Roller tracks for totes lie across this beam in the upper shelf of a warehouse vehicle. It rests on two bars, each 40 mm wide with an 8 mm slot and M8 nuts on top, whose centrelines are 1,600 mm apart. Eight track feet are fastened to its top by M6 screws at places that the fitters set on the vehicle, and they need that surface flat and free. At worst it carries 500 N, spread along its length. It may not reach beyond the outer faces of the two bars, 1,640 mm apart. One goes into each of 20 vehicles a year.

Track positions are set on the vehicle, so the top needs a slot and not fixed holes. A 40 x 40 mm 6063 profile with one slot provides it, and needs only sawing, drilling and anodising. At 1,634 mm it leaves room for a 3 mm cap at each end.

With I at about 80,000 mm⁴ from the outer walls, 500 N spread over 1,600 mm gives 4.8 mm of sag and 25 MPa. The sag is small beside the span, and the tracks follow it.

Each end is held by one M8 screw from above, 17 mm from the end. A 14 mm opening through the slot's lips lets the head down to the slot's floor, and a 9 mm hole takes the shank on through the profile. With a 2.5 mm lock washer the head still ends 1.5 mm below the top, so a track can lie over it.

The model, in CadQuery:

```python
"""Upper bearer. It lies along z, with its slotted top toward +y. Its sides stay closed: face is 0, so the holes for rivet nuts are left out."""

import math
import cadquery as cq

CLEAR = {3: 3.4, 4: 4.5, 5: 5.5, 6: 6.6, 8: 9, 10: 10.5, 12: 13.5}  # clearance holes, by thread
BAR = 40
POST_DEPTH = 60
WALL = 2.5
RIB = 2
CORE_D = 6.8
SLOT_W, SLOT_LIP, SLOT_DEPTH = 8.2, 4.5, 12
REAR_FACE = 1760
SHELF_BARS_Y = (POST_DEPTH + BAR / 2, REAR_FACE - POST_DEPTH - BAR / 2)
BEARER_Y = (63, 1697)


def slot_section(face):
    """The T-slot of size 8 in a face that looks along +y."""
    half = [(SLOT_W / 2, face), (SLOT_W / 2, face - SLOT_LIP), (10, face - SLOT_LIP), (10, face - 9), (7, face - SLOT_DEPTH)]
    return half + [(-x, y) for x, y in half[::-1]]


def profile(length):
    """40 x 40 with one slot and three closed faces; the core lies at the origin and its slot toward +y.
    The ribs inside are those of the supplier's section"""
    face = BAR / 2
    slot_walls = [(-12.5, face), (-12.5, 10), (-8, 5.5), (8, 5.5), (12.5, 10), (12.5, face)]
    rib_middle = BAR / 2 * math.sqrt(0.5)
    voids = (
        cq.Sketch()
        .rect(BAR - 2 * WALL, BAR - 2 * WALL)
        .push([(-rib_middle, -rib_middle)])
        .rect(BAR, RIB, angle=45, mode="s")
        .reset()
        .push([(rib_middle, -rib_middle)])
        .rect(BAR, RIB, angle=-45, mode="s")
        .reset()
        .push([(0, 0.5)])
        .circle(6.5, mode="s")
        .reset()
        .polygon(slot_walls + slot_walls[:1], mode="s")
        .clean()
        .vertices()
        .fillet(1.2)
        .reset()
    )
    return (
        cq.Workplane("XY")
        .rect(BAR, BAR)
        .extrude(length)
        .edges("|Z")
        .fillet(4)
        .cut(cq.Workplane("XY").placeSketch(voids).extrude(length))
        .cut(cq.Workplane("XY").polyline(slot_section(face)).close().extrude(length))
        .cut(cq.Workplane("XY").circle(CORE_D / 2).extrude(length))
    )


ACCESS_D = 14
BEARER_SCREWS = [(BEARER_Y[1] - y, 0) for y in SHELF_BARS_Y]

bar = (
    profile(BEARER_Y[1] - BEARER_Y[0])
    .copyWorkplane(cq.Workplane("ZX", origin=(0, BAR / 2, 0)))
    .pushPoints(BEARER_SCREWS)
    .cboreHole(CLEAR[8], ACCESS_D, SLOT_LIP)
)

result = bar
```
